Background: a rope lifts the heel of a powered brace through a yoke. The yoke hangs on this shaft, which spans two side plates behind the shoe.

What it must meet, from the middle outwards on each side:
- Bronze bushes in the yoke, 12.05 mm bore, from 15 to 29 mm.
- Loose aluminium spacers, 12.1 mm bore, from 29.2 to 49 mm, which keep the yoke in the middle.
- The side plates' inner faces at 49 mm. Each has a round seat, 12 mm in diameter and 3 mm deep, with a 6.6 mm hole on through the plate.
- The shaft must hold the plates at their distance and tie them together.
- Pull at the middle of the yoke: 1.2 kN peak, once a step.
- The yoke rocks on it through about 50° in each full ankle movement, greased, near the floor, with dust and sweat.
- It has to come out for service. 2 a year.

Each bush passes on 600 N at 22 mm from the middle, and each seat holds at about 50.5 mm. The bending moment is 600 × 28.5 = 17.1 N m. On a shaft of 11.95 mm that is 102 MPa, well within 420 stainless. Turned and tapped soft, then hardened and tempered to about 50 HRC and ground to size, it also wears well against bronze with dust about. Salt sweat can pit it, so the shaft must be kept greased, and wiped clean at each service.

The diameter leaves 0.1 mm in the bushes for grease and 0.05 mm in the seats. The length is 104 mm, exactly the distance between the seats' floors, so tightening the screws pulls both plates hard against the ends and fixes their spacing.

Each end has an M6 thread in a hole 17 mm deep for a screw from outside. The holes stop 35 mm from the middle, outside the bushes, where the bending has already fallen to about half.

It is one plain diameter, turned with tailstock support and ground after hardening, with 0.5 mm chamfers to lead it through the bushes.

CAD program (CadQuery, mm):

```python
"""Heel shaft."""

import cadquery as cq

BLIND = {2.5: 10, 3: 10, 4: 13, 5: 16, 6: 17}  # depth of a blind tapped hole
BAND_Y = 66
STRUT_T = 8
LINK_Y = BAND_Y - STRUT_T
HEEL_T, ANKLE_GAP = 8, 1
HEEL_Y = LINK_Y - ANKLE_GAP - HEEL_T
SHAFT_D, SHAFT_SEAT = 12, 3

half = HEEL_Y + SHAFT_SEAT
shaft = (
    cq.Workplane("XY")
    .circle(SHAFT_D / 2 - 0.025)
    .extrude(half, both=True)
    .faces("<Z or >Z")
    .edges()
    .chamfer(0.5)
    .faces(">Z")
    .workplane()
    .hole(6, BLIND[6])
    .faces("<Z")
    .workplane()
    .hole(6, BLIND[6])
)

result = shaft
```
